- Millimetre scale along the back edge of a black aluminium table, also the low ledge that flat goods are pushed against.
- Datum: the table's left rear corner, before its 5 mm x 45° corner cut. The table is 300 mm long and its right rear corner is cut the same way.
- Zero lies 5 mm from the left edge, where a second scale along that edge ends.
- Locating pins, 4 mm in diameter, may stand with their centres 7 mm from the back edge.
- A bracket passes 3 mm above the table top at the back edge.
- Read at arm's length; wiped clean of ink.
- Indoors, 10 to 35 °C.
- Quantity: 400 a year.

The pins leave a strip 5 mm wide along the edge. I use two-ply acrylic engraving laminate, white over black, 0.8 mm thick: high enough to feel as a ledge, with 2.2 mm left under the bracket. The same laser engraves and cuts it, so no printing step is needed, and the marks cannot wipe off.

The strip starts square at zero, against the other scale, and runs 294 mm to the right, where its end follows the table's corner cut. Ticks stand at every millimetre from 1 to 289. They are 0.15 mm wide and 1.4 mm long, with 2.2 mm at the fives and 3.2 mm at the tens, so it reads without numerals. They go 0.3 mm deep, through the white into the black.

Acrylic grows more than aluminium, by about 0.2 mm over this length for 15 °C, so elastic tape holds it better than a hard glue.

The model, in build123d:

```python
"""Rear scale."""

from build123d import *

DOWN = (Align.CENTER, Align.CENTER, Align.MAX)
TABLE_L = 300
TABLE_CORNER = 5
SCALE_W, SCALE_T = 5, 0.8
TICK_W, TICK_DEPTH, TICK_EDGE = 0.15, 0.3, 0.3


def scale_outline(length, zero_end):
    """A scale from its zero at x = 0, outer edge on y = SCALE_W; its ends follow the table's corners."""
    far = [(length + TABLE_CORNER - 1, 0), (length + TABLE_CORNER - 1, 1), (length, SCALE_W)]
    near = [(0, SCALE_W), (1 - TABLE_CORNER, 1), (1 - TABLE_CORNER, 0)] if zero_end == "mitred" else [(0, SCALE_W), (0, 0)]
    return far + near


def scale_ticks(length):
    """Place and length of each millimetre tick."""
    return [(mm, 3.2 if mm % 10 == 0 else 2.2 if mm % 5 == 0 else 1.4) for mm in range(1, length)]


REAR_SCALE_L = TABLE_L - 2 * TABLE_CORNER
REAR_SCALE = scale_outline(REAR_SCALE_L, "square"), scale_ticks(REAR_SCALE_L)


def engraved_strip(outline, ticks):
    with BuildPart() as strip:
        with BuildSketch():
            Polygon(*outline, align=None)
        extrude(amount=SCALE_T)
        for length in sorted({size for _, size in ticks}):
            with Locations(*[(x, SCALE_W - TICK_EDGE - length / 2, SCALE_T) for x, size in ticks if size == length]):
                Box(TICK_W, length, TICK_DEPTH, align=DOWN, mode=Mode.SUBTRACT)
    return strip.part


result = engraved_strip(*REAR_SCALE)
```
